This fitting joins the farm's water pipe to the valve insert of a cattle drinking bowl. The pipe has a G 1/2 male thread and comes from above or below, so either must fit; it wants at least 12 mm of full thread.

Take the insert's horizontal axis and the inner face of the plastic front wall as datums. The insert enters from that face with 7 mm of M18 × 1 thread. Behind it comes a 15.9 mm shank with an O-ring, 16.5 mm over the ring and 13.5 mm deep, which seals in a 16 mm bore. The valve head behind, 11.6 mm across, moves to 25 mm deep. A vertical hexagon socket in the plastic, 27.6 mm across flats with two flats sideways, is centred 28 mm behind the wall. It reaches from 15.5 to 32 mm below the axis and must take the fitter's torque. A plastic rib 12.2 mm below the axis supports the part near the wall. Pressure is 6 bar; 30,000 a year.

Two pipe directions and one insert make a tee: an upright run with a G 1/2 port at each end, and a side arm. It is hot forged in brass CW617N, with the parting through all three arms, then drilled, tapped and nickel plated. Forging shapes the outside, so only the end faces, bores and threads are cut.

The run is 26 mm across, which leaves 2.5 mm outside the pipe thread. Each port is tapped 18.5 mm deep, for 14 mm of full thread and the tap's lead. The foot is a hexagon of 27 mm across flats and 19 mm long, so the socket holds it while the pipe is tightened.

The 24 mm arm clears the rib by 0.2 mm. Its M18 × 1 thread has a 17 mm core behind it, so the O-ring passes uncut. A cone of 30° a side then squeezes the ring into the 16 mm bore.

The model, in FreeCAD:

```python
"""Valve body. The origin is on the insert's axis at the wall's inner face; z points out through the wall, y up."""

import FreeCAD as App
import Part
from FreeCAD import Vector
from math import cos, pi, radians, sin, tan

G_HALF = 20.955
G_DRILL = 19
G_EDGE = 0.3
G_DEPTH = 18.5  # 14 of full thread to ISO 1179-1, and the tap's lead
TEE_D, ARM_D, TEE_TOP, TEE_FOOT, TEE_BACK, TEE_BLEND = 26, 24, 22, 35, 28, 3  # top and foot are measured from the insert's axis, back from the wall to the run's axis
TEE_AF, TEE_HEX, TEE_EDGE = 27, 16, 2  # the hexagon in the socket
PORT_THREAD, PORT_PITCH, PORT_TAP, PORT_DEPTH, PORT_D, PORT_LEAD = 18, 1, 8.5, 10, 16, 30


def on_run(part):
    """Place a part on the tee's upright run, z toward the lower port."""
    return part.rotated(Vector(0, 0, 0), Vector(1, 0, 0), 90).translated(Vector(0, 0, -TEE_BACK))


def hexagon_bar(af, corner, length):
    """A hexagon bar with rounded corners, its flats toward x."""
    radius = af / 2 / cos(pi / 6)
    points = [Vector(radius * cos(radians(a)), radius * sin(radians(a)), 0) for a in range(30, 390, 60)]
    bar = Part.Face(Part.makePolygon(points + points[:1])).extrude(Vector(0, 0, length))
    upright = [e for e in bar.Edges if abs(e.tangentAt(e.FirstParameter).z) > 0.9]
    return bar.makeFillet(corner, upright)


def turned(points):
    """A half section (diameter, z), revolved about z."""
    section = [Vector(d / 2, 0, z) for d, z in points]
    face = Part.Face(Part.makePolygon(section + section[:1]))
    return face.revolve(Vector(0, 0, 0), Vector(0, 0, 1), 360)


def tee_forging():
    """The tee's outside: an upright run with a hexagon at its foot, and a side arm, which is a little thinner."""
    key = hexagon_bar(TEE_AF, TEE_EDGE, TEE_FOOT).common(
        turned([(0, TEE_HEX), (TEE_D - 1, TEE_HEX), (TEE_D + 7, TEE_HEX + 4), (TEE_D + 7, TEE_FOOT + 1), (0, TEE_FOOT + 1)])
    )
    run = Part.makeCylinder(TEE_D / 2, TEE_TOP + TEE_FOOT, Vector(0, 0, -TEE_TOP))
    run = run.rotated(Vector(0, 0, 0), Vector(0, 0, 1), -90)  # the seam away from the arm
    arm = Part.makeCylinder(ARM_D / 2, TEE_BACK, Vector(0, 0, -TEE_BACK))
    tee = on_run(run).fuse(arm)
    joint = [e for e in tee.Edges if not isinstance(e.Curve, (Part.Line, Part.Circle))]
    return tee.makeFillet(TEE_BLEND, joint).fuse(on_run(key))


PORT_CORE = PORT_THREAD - PORT_PITCH
PORT_BORE_Z = -PORT_DEPTH - (PORT_CORE - PORT_D) / 2 / tan(radians(PORT_LEAD))

mouth = [(0, 0), (G_HALF + 2 * G_EDGE, 0), (G_HALF, G_EDGE), (G_HALF, G_DEPTH), (G_DRILL, G_DEPTH)]
run_bore = turned([*[(d, z - TEE_TOP) for d, z in mouth], *[(d, TEE_FOOT - z) for d, z in mouth[::-1]]])
port = turned([(0, 0), (PORT_THREAD, 0), (PORT_THREAD, -PORT_TAP), (PORT_CORE, -PORT_TAP), (PORT_CORE, -PORT_DEPTH),
               (PORT_D, PORT_BORE_Z), (PORT_D, -TEE_BACK), (0, -TEE_BACK)])

result = tee_forging().cut(on_run(run_bore)).cut(port).removeSplitter()
Part.show(result)
```
